Four drives in each robot need an overload coupling between servo and shaft; your part is the link in the middle. It must carry the servo's 1 N m and let go at no more than 2 N m, thousands of times. 480 a year.

Datum: the face of the servo's hub, on the axis. Two 4 mm pins stand 7.5 mm out of that face, 20 mm from the axis and opposite each other. Four screw heads stand 1.65 mm out of it, all within a 19.7 mm circle about the axis. The shaft's head is 29 mm across and runs from 3.1 to 12.1 mm. Across it, at 7.6 mm and square to the pins, lie two opposed spring plungers with 5 mm balls, back to back and free to slide as a pair in their hole. Each pushes outward with 40 to 60 N over 1.6 mm of travel; in place, a ball's centre should lie 13.8 mm from the axis. Servo and shaft can be 0.8 mm out of line. The part must slip on over the balls by hand force along the axis. Stay within 48 mm diameter and 13 mm length.

Slip torque comes from the groove's angle and from the spring's force where a ball leaves the flank. In place the balls are pressed in 0.3 mm; they reach the flank's edge at about 0.5 mm, where each spring gives 46 N. With 45 degree flanks and friction of 0.1, two balls then give 2 x 46 x 0.0138 x 1.22 = 1.5 N m, above the servo's 1 N m and below the limit of 2. At 46 N one flank carries about 72 N, and a 5 mm ball on a flat makes some 3.1 GPa. Soft steel would dent, so the ring is turned and milled from 42CrMo4, then hardened to 52 HRC.

It is 44 mm across and 10.5 long, with a 31 mm bore over the 29 mm head. A 1.5 mm lip sits in the 3.1 mm gap between hub and head, which traps the ring yet leaves 0.8 mm each way. Two 4.1 mm slots take the pins, and they run 0.8 mm further in than the pins sit. Square to the pins, the ring takes the pair of plungers along in the head. Misalignment then becomes sliding instead of side load.

A cone at the mouth opens the bore to 34 mm and presses the balls in as the ring goes on. Half-millimetre radii relieve the corners of slots and grooves.

CAD program (build123d, mm):

```python
"""Detent ring. Its lip is caught between the drive hub and the shaft's head. Grooves and balls are greased.
z = 0 is the lip's face, which lies 0.8 from the hub's face with the ring in mid-float; z points to the shaft, and the plungers lie along x."""

import math
from build123d import *

EDGE_BREAK = 0.4  # lead-in on turned pieces
RING_FLOAT, RING_D, RING_BORE, RING_L, RING_LIP_D, RING_LIP_T = 0.8, 44, 31, 10.5, 22, 1.5
RING_RAMP = (1.5, 2.6)  # rise and length of the cone that presses the balls in as the ring is pushed on
DRIVE_PIN_D = 4
DRIVE_PIN_R = 20
DRIVE_SLOT_R, DRIVE_SLOT_W, DRIVE_SLOT_DEPTH, RING_CORNER = DRIVE_PIN_R - RING_FLOAT, DRIVE_PIN_D + 0.1, 7.5, 0.5
PLUNGER_L = 15
DETENT_BALL_D = 5
PLUNGER_STROKE = 1.6
PLUNGER_PRESSED = 0.3
GROOVE_ROOT_R = 1.5
DETENT_R = PLUNGER_L + PLUNGER_STROKE - PLUNGER_PRESSED - DETENT_BALL_D / 2
GROOVE_APEX = DETENT_R + DETENT_BALL_D / math.sqrt(2)


def stepped(steps, start, inside=False):
    """Points (radius, z) along a row of (diameter, end) steps, with a lead-in on every outer corner. A step may name the rise and length of the one at its end."""
    lean = EDGE_BREAK if inside else -EDGE_BREAK
    points = []
    for k, (d, end, *ramp) in enumerate(steps):
        rise, run = ramp or (lean, EDGE_BREAK)
        before, after = (steps[i][0] if 0 <= i < len(steps) else d + 4 * lean for i in (k - 1, k + 1))
        r = d / 2
        points += [(r + lean, start), (r, start + EDGE_BREAK)] if (before - d) / lean > 3 else [(r, start)]
        points += [(r, end - run), (r + rise, end)] if (after - d) / lean > 3 else [(r, end)]
        start = end
    return points


def half_section(start, outside, inside=()):
    """The half section of a turned piece, from the steps of its outside and of its bore."""
    bore = stepped(inside, start, True) if inside else [(0, start), (0, outside[-1][1])]
    with BuildSketch(Plane.XZ) as section:
        Polygon(*stepped(outside, start), *bore[::-1], align=None)
    return section.sketch


DETENT_RING = (0, [(RING_D, RING_L)], [(RING_LIP_D, RING_LIP_T), (RING_BORE, RING_L, *RING_RAMP)])

with BuildPart() as grooves:
    with BuildSketch(Plane.XY.offset(RING_LIP_T)) as vees:
        Polygon((GROOVE_APEX, 0), (DETENT_R, GROOVE_APEX - DETENT_R), (DETENT_R, DETENT_R - GROOVE_APEX), align=None)
        fillet(vees.vertices().sort_by(Axis.X)[-1], GROOVE_ROOT_R)
        mirror(about=Plane.YZ)
    extrude(amount=RING_L)
    fillet(grooves.edges().group_by(Axis.Z)[0], RING_CORNER)
with BuildPart() as slots:
    with BuildSketch():
        with PolarLocations(DRIVE_SLOT_R + RING_D / 2, 2, start_angle=90):
            SlotCenterToCenter(RING_D, DRIVE_SLOT_W)
    extrude(amount=DRIVE_SLOT_DEPTH)
    fillet(slots.edges().group_by(Axis.Z)[-1], RING_CORNER)
with BuildPart() as ring_part:
    revolve(half_section(*DETENT_RING))
    add([grooves.part, slots.part], mode=Mode.SUBTRACT)

result = ring_part.part
```
